A suction pool cleaner needs a skirt that holds it to the floor while it steps along.

Heights are from the floor. The skirt turns freely on a round neck, 89 mm in diameter, between a face at 15 mm below it and one at 20.7 mm above. To get there it has to pass a 94 mm bead under the neck. A foot pad fills the middle below it, out to 60 mm radius up to 5 mm high and to 52 mm radius above that.

The cleaner may be no wider than 450 mm. The skirt must follow uneven floors, ride up on coves and steps, and leave vinyl liners unmarked. It must never clamp the cleaner to the spot. Up to 12 kPa of suction is available. Expect sun, chlorine and salt. 20,000 a year.

It has to stretch over a 94 mm bead, bend to the floor and spare the liner, so it is moulded in TPU.

The hub has a 90 mm bore and is 4.5 mm thick, which leaves 1 mm of play on the neck and 1.2 mm between the faces. From there a 2.6 mm web slopes down to the floor at 184 mm radius. It is moulded in that drooped shape and lies flat under suction.

One kilopascal under that area presses with 106 N, so four holes of about 15 mm let water in beneath it.

Forty fins stiffen the rim in spots and leave it free to bend between them: eight long ones, with four short ones in each space. Their tips reach 392 mm across. Beyond the web their undersides climb from 1 to 13 mm, so the edge meets a step with a ramp. The fins taper 2.5 degrees a side to leave the mould.

CAD program (build123d, mm):

```python
"""Disc. The soft disc lies flat under suction; it is drawn and moulded with the droop that it has on dry ground"""

from build123d import *

DISC_R, DISC_BORE, DISC_WEB = 184, 90, 2.6
HUB_R, HUB_UNDER, HUB_TOP = 58, 16, 20.5
DISC_MID = (121, 14.3)
DISC_HOLE, DISC_HOLE_R = 15, 95
FIN_GROUPS, FIN_PITCH = 8, 10
FIN_TIP = (196, 13)
SHORT_FIN = [(151, 8.5), (164, 17.5), (177, 19.5), (189, 17.5)]
LONG_FIN = [(118, 13.5), (134, 17.5), (155, 18), (186, 15.8)]
SHORT_FIN_T, LONG_FIN_T, FIN_DRAFT = 4.6, 6.4, 2.5

def fin(crest, thickness):
    root = (crest[0][0], crest[0][1] - 1)
    with BuildPart() as blade:
        with BuildSketch(Plane.XZ):
            with BuildLine():
                Spline(*crest, (FIN_TIP[0], FIN_TIP[1] + 1.2))
                Polyline((FIN_TIP[0], FIN_TIP[1] + 1.2), FIN_TIP, (DISC_R - 0.5, 1), (160, 6.6), root, crest[0])
            make_face()
        extrude(amount=thickness, both=True)
        with BuildSketch(Plane.YZ):
            Trapezoid(thickness, 25, 90 - FIN_DRAFT, align=(Align.CENTER, Align.MIN))
        extrude(amount=200, mode=Mode.INTERSECT)
        top = blade.faces().filter_by(GeomType.EXTRUSION)[0]
        fillet(top.edges().sort_by(SortBy.LENGTH)[-2:], thickness / 5)
    return blade.part

short, long = fin(SHORT_FIN, SHORT_FIN_T), fin(LONG_FIN, LONG_FIN_T)
with BuildPart() as disc:
    with BuildSketch(Plane.XZ):
        with BuildLine():
            ThreePointArc((HUB_R, HUB_TOP), DISC_MID, (DISC_R, DISC_WEB))
            Line((DISC_R, DISC_WEB), (DISC_R, 0))
            ThreePointArc((DISC_R, 0), (DISC_MID[0], DISC_MID[1] - DISC_WEB), (HUB_R + 5, HUB_TOP - DISC_WEB - 0.3))
            Polyline((HUB_R + 5, HUB_TOP - DISC_WEB - 0.3), (HUB_R, HUB_UNDER), (DISC_BORE / 2, HUB_UNDER), (DISC_BORE / 2 + 0.1, HUB_TOP), (HUB_R, HUB_TOP))
        make_face()
    revolve(axis=Axis.Z)
    with PolarLocations(0, FIN_GROUPS, start_angle=180 / FIN_GROUPS):
        add(long)
    with Locations(*[Rot(0, 0, 360 / FIN_GROUPS * group + FIN_PITCH * (k - 1.5)) for group in range(FIN_GROUPS) for k in range(4)]):
        add(short)
    with PolarLocations(DISC_HOLE_R, 4, start_angle=45):
        Cone(DISC_HOLE / 2 - 0.4, DISC_HOLE / 2 + 0.2, 25, align=(Align.CENTER, Align.CENTER, Align.MIN), mode=Mode.SUBTRACT)

result = disc.part
```
